We need 2,000 a year of a ring that holds an amber acrylic pane up into the lid frame of a gel light. Taking the centre of the frame's opening as datum (y to the rear), the opening is 170 x 166 mm with 5 mm corners and must stay clear. M3 threads wait at (±63, 89) and (±91, -66), and four foam blocks, 20 x 2.8 mm, press on the ring at (±63, 84.4) and (±86.4, -66). The frame's seat is 2.3 mm deep, and nothing may stand out of it, since the lid lands on rests there. At the front a hinge notch cuts the frame away from y = -88. The load is the 0.11 kg pane and the foam's squeeze.

The load is small, so the form follows from the room. The ring is laser cut from 2 mm 5052-H32 sheet, then drilled, countersunk and anodised. At 2 mm it takes a countersunk M3 head, 1.65 mm high, within its thickness and stays sunk 0.3 mm inside the frame's underside.

The rim is 6.5 mm wide at the sides and rear, which covers the foam blocks. At the front it narrows to 3.8 mm and ends 1.2 mm short of the hinge notch.

The screws lie 6 mm outside the opening. On a plain 6.5 mm rim the 6.3 mm countersinks would break through the edge, so four ears add 4 mm there and leave 1.35 mm of metal outside each. The outer corners are rounded to 1.8 mm, so a milled seat can match them.

CAD program (FreeCAD, mm):

```python
"""Retainer."""

import FreeCAD as App
import Part
from FreeCAD import Vector

LID_W = 200
LID_L = 196
BORDER = 15
PANE_R = 5
RETAINER_T = 2
RETAINER_W = 6.5
RETAINER_FRONT = 3.8
RETAINER_R = 1.8
EAR, REAR_EAR_L, REAR_EAR_X, SIDE_EAR_L, SIDE_EAR_Y, SCREW_IN = 4, 40, 63, 28, -66, 6
CLEAR = 3.4
SINK_D = 6.3
SIDES = (-1, 1)
PANE_W, PANE_L = LID_W - 2 * BORDER, LID_L - 2 * BORDER
RETAINER_SCREWS = [(i * x, y) for i in SIDES for x, y in ((REAR_EAR_X, PANE_L / 2 + SCREW_IN), (PANE_W / 2 + SCREW_IN, SIDE_EAR_Y))]


def plate(width, length, x, y):
    """Plate of the retainer's thickness, centred on (x, y)."""
    return Part.makeBox(width, length, RETAINER_T, Vector(x - width / 2, y - length / 2, 0))


def round_corners(shape, radius):
    upright = [e for e in shape.Edges if e.BoundBox.ZLength > RETAINER_T / 2]
    return shape.makeFillet(radius, upright)


def pane_outline():
    return round_corners(plate(PANE_W, PANE_L, 0, 0), PANE_R)


def retainer_outline():
    x, y = PANE_W / 2 + RETAINER_W, PANE_L / 2 + RETAINER_W
    length = PANE_L + RETAINER_W + RETAINER_FRONT
    body = plate(2 * x, length, 0, y - length / 2)
    ears = []
    for i in SIDES:
        ears.append(plate(REAR_EAR_L, 2 * EAR, i * REAR_EAR_X, y))
        ears.append(plate(2 * EAR, SIDE_EAR_L, i * x, SIDE_EAR_Y))
    return round_corners(body.multiFuse(ears).removeSplitter(), RETAINER_R)


retainer = retainer_outline().cut(pane_outline())
for x, y in RETAINER_SCREWS:
    spot = Vector(x, y, 0)
    retainer = retainer.cut(Part.makeCylinder(CLEAR / 2, RETAINER_T, spot))
    # 90 degree countersink, open at the underside
    retainer = retainer.cut(Part.makeCone(SINK_D / 2, 0, SINK_D / 2, spot))

result = retainer
Part.show(result)
```
